We need an upright stiffener for the welded feet of a foam-cutting machine. It stands directly below a wall of the machine's column and carries that wall's load down through the foot.

Heights are from the floor. The foot's base plate has its upper face at 52 mm, and the top plate has its underside at 146 mm. The two side plates are 10 mm mild steel with 125 mm between their inner faces. The stiffener is centred 125 mm from the foot's middle, and nothing else stands within 10 mm of that plane.

Take 7 kN straight down, all on one stiffener. It is tacked to the base plate before the side plates close round it, and the foot is then welded and painted. Indoor use. Quantity: 960 a year.

The gap fixes two sizes: 125 mm between the side plates, and 146 - 52 = 94 mm between base and top. What is left to choose is the thickness and the material.

I take 10 mm S235, so that it can be laser-cut from the same sheet as the side plates and welds to them without a change of thickness. Under 7 kN the stress is 7,000 / (125 x 10) = 5.6 MPa, so strength decides nothing here.

The corners stay square. Since the rib is tacked in before the side plates arrive, there is no weld bead in the corners to clear. It has no holes and no bends, and it can be put in either way round. At under 300 mm long it can be tumbled to take off the sharp cut edges before welding.

CAD program (FreeCAD, mm):

```python
"""Foot rib, drawn lying flat: x runs between the side plates, y is up in the foot and z is the thickness.

The origin is the middle of one face, which stands 99 above the floor.
"""

import FreeCAD as App
import Part
from FreeCAD import Vector

PORTAL_Z = 170
FOOT_W = 145
FLANGE_T = 12
CHEEK_T = 10
SOLE_Z = 40
CHEEK_TOP = PORTAL_Z - 2 * FLANGE_T

SOLE_W, RIB_H = FOOT_W - 2 * CHEEK_T, CHEEK_TOP - SOLE_Z - FLANGE_T

result = Part.makeBox(SOLE_W, RIB_H, CHEEK_T, Vector(-SOLE_W / 2, -RIB_H / 2, 0))
Part.show(result)
```
